- Make the piece that spaces 17 tapered rollers in a wheel-hub bearing and stops them falling outward when the outer ring is off. It carries no bearing load.
- Heights are from the inner ring's back face, along the bearing axis.
- Rollers: equally spaced, axes at 12.04° to the bearing axis, meeting at height 117.23 mm. Measured from there along its axis, each runs from 105.25 mm (7.35 mm diameter) to 116.72 mm (8.15 mm).
- Outer raceway: 14.04° to the axis, through the same apex.
- Inner ring: 46 mm diameter up to height 2.8 mm; 38.2 mm from 14 to 16 mm.
- Nothing may pass height 17.25 mm, even at the end of its float.
- A roller that lifts 0.65 mm escapes. Yet during assembly the rollers must move 0.7 mm outward to let the inner ring in.
- Grease must enter at the small end. -40 to 120 °C.
- 500,000 a year, at low cost.

Rollers that must first give 0.7 mm and then stay put call for a cage that is closed after assembly. That points to soft sheet: DC01, 1.2 mm, drawn to a spread dish, pierced, shaved and tumbled, then bevelled and closed over the rollers.

Between the roller centres the gap is only about 0.75 mm, so the shell lies further out, at 13.15°, where the bars are about 2 mm wide on their outer face. It still runs 1.6 mm clear of the outer raceway.

Pockets are 94% of the roller's width. Their edges are bevelled at 20° with 0.12 mm of play, so a roller lifts about 0.3 mm with the cage centred. Lengthwise there is 0.15 mm of float at each end.

The small end turns inward as a stiffening flange with a 41.6 mm bore, leaving 1.7 mm round the inner ring for grease. Its top is at 17.05 mm, which leaves only about 0.04 mm to the limit at the end of the float, so closed cages must be gauged there.

The model, in CadQuery:

```python
"""Cage."""

from math import cos, radians, sin, sqrt, tan
import cadquery as cq

OUTSIDE = 62
WIDTH = 17.25
CUP_THROAT = 49.99
CUP_ANGLE = 14 + 2 / 60 + 10 / 3600
COUNT = 17
ROLLER_LENGTH = 11.4
TAPER = 2
END_SPHERE = 110  # radius of the large end, 94% of its distance from the apex
THRUST_RIB_WIDTH = 2.3
SHEET, CAGE_ANGLE, CURL, FLANGE_BORE, RING_WIDTH = 1.2, 13.15, 2.7, 41.6, 1.6
CAGE_TOP = WIDTH - 0.2  # mounted, it stays inside the cup's back face, float included
POCKET_RATIO = 0.94  # width over the roller's diameter: the bars keep the rollers in
POCKET_FLOAT = 0.15
POCKET_CORNER = 0.4
GUIDE_ANGLE, GUIDE_PLAY = 20, 0.12  # bevel under each edge of a bar
ROLLER_ANGLE, CONE_ANGLE = CUP_ANGLE - TAPER, CUP_ANGLE - 2 * TAPER
APEX = WIDTH + CUP_THROAT / 2 / tan(radians(CUP_ANGLE))  # above the cone's back face
RACEWAY_LENGTH = (APEX - THRUST_RIB_WIDTH) / cos(radians(CONE_ANGLE))  # from the apex to the thrust rib
LARGE_END, ROLLER_D = RACEWAY_LENGTH * cos(radians(TAPER)), 2 * RACEWAY_LENGTH * sin(radians(TAPER))
END_BULGE = END_SPHERE - sqrt(END_SPHERE**2 - (ROLLER_D / 2) ** 2)


def ray(angle, length, across=0):
    """(r, z) at a length from the apex, along a line at an angle to the axis, and outward across that line."""
    a = radians(angle)
    return length * sin(a) + across * cos(a), APEX - length * cos(a) + across * sin(a)


def slope(angle, z, across=0):
    """(r, z) at a height on that line, or on its parallel."""
    a = radians(angle)
    return (APEX - z) * tan(a) + across / cos(a), z


def roller_at(z):
    """A roller's distance from the bearing's axis, and its radius, at a height."""
    centre = slope(ROLLER_ANGLE, z)[0]
    return centre, centre / sin(radians(ROLLER_ANGLE)) * tan(radians(TAPER))


def bevel(z):
    """The triangle between the two bevels of a pocket, at a height."""
    centre, radius = roller_at(z)
    reach, a = radius + GUIDE_PLAY, radians(GUIDE_ANGLE)
    return [(centre, reach / cos(a)), (centre, -reach / cos(a)), (centre + reach / sin(a), 0)]


CAGE_END = LARGE_END + POCKET_FLOAT + RING_WIDTH
POCKET_ENDS = (ray(CAGE_ANGLE, LARGE_END + END_BULGE + POCKET_FLOAT, -SHEET)[1], ray(CAGE_ANGLE, LARGE_END - ROLLER_LENGTH - POCKET_FLOAT)[1])

side = [(POCKET_RATIO * roller_at(z)[1], z) for z in POCKET_ENDS]
window = (
    cq.Sketch()
    .polygon([*side, *[(-y, z) for y, z in side[::-1]], side[0]])
    .vertices()
    .fillet(POCKET_CORNER)
)
low, high = POCKET_ENDS[0] + POCKET_FLOAT / 2, POCKET_ENDS[1] - POCKET_FLOAT / 2
bevels = (  # the two bevels
    cq.Workplane("XY", origin=(0, 0, low))
    .polyline(bevel(low))
    .close()
    .workplane(offset=high - low)
    .polyline(bevel(high))
    .close()
    .loft()
)
pocket = cq.Workplane("YZ").placeSketch(window).extrude(OUTSIDE / 2).union(bevels)

outer = [ray(CAGE_ANGLE, CAGE_END), slope(CAGE_ANGLE, CAGE_TOP), (FLANGE_BORE / 2, CAGE_TOP)]
inner = [(FLANGE_BORE / 2, CAGE_TOP - SHEET), slope(CAGE_ANGLE, CAGE_TOP - SHEET, -SHEET), ray(CAGE_ANGLE, CAGE_END, -SHEET)]
section = (
    cq.Sketch()
    .polygon([*outer, *inner, outer[0]])
    .vertices(cq.selectors.NearestToPointSelector((*outer[1], 0)))
    .fillet(CURL)
    .reset()
    .vertices(cq.selectors.NearestToPointSelector((*inner[1], 0)))
    .fillet(CURL - SHEET)
    .reset()
)
cage = cq.Workplane("XZ").placeSketch(section).revolve(360, (0, 0, 0), (0, 1, 0))
for i in range(COUNT):
    cage = cage.cut(pocket.rotate((0, 0, 0), (0, 0, 1), i * 360 / COUNT))

result = cage
```
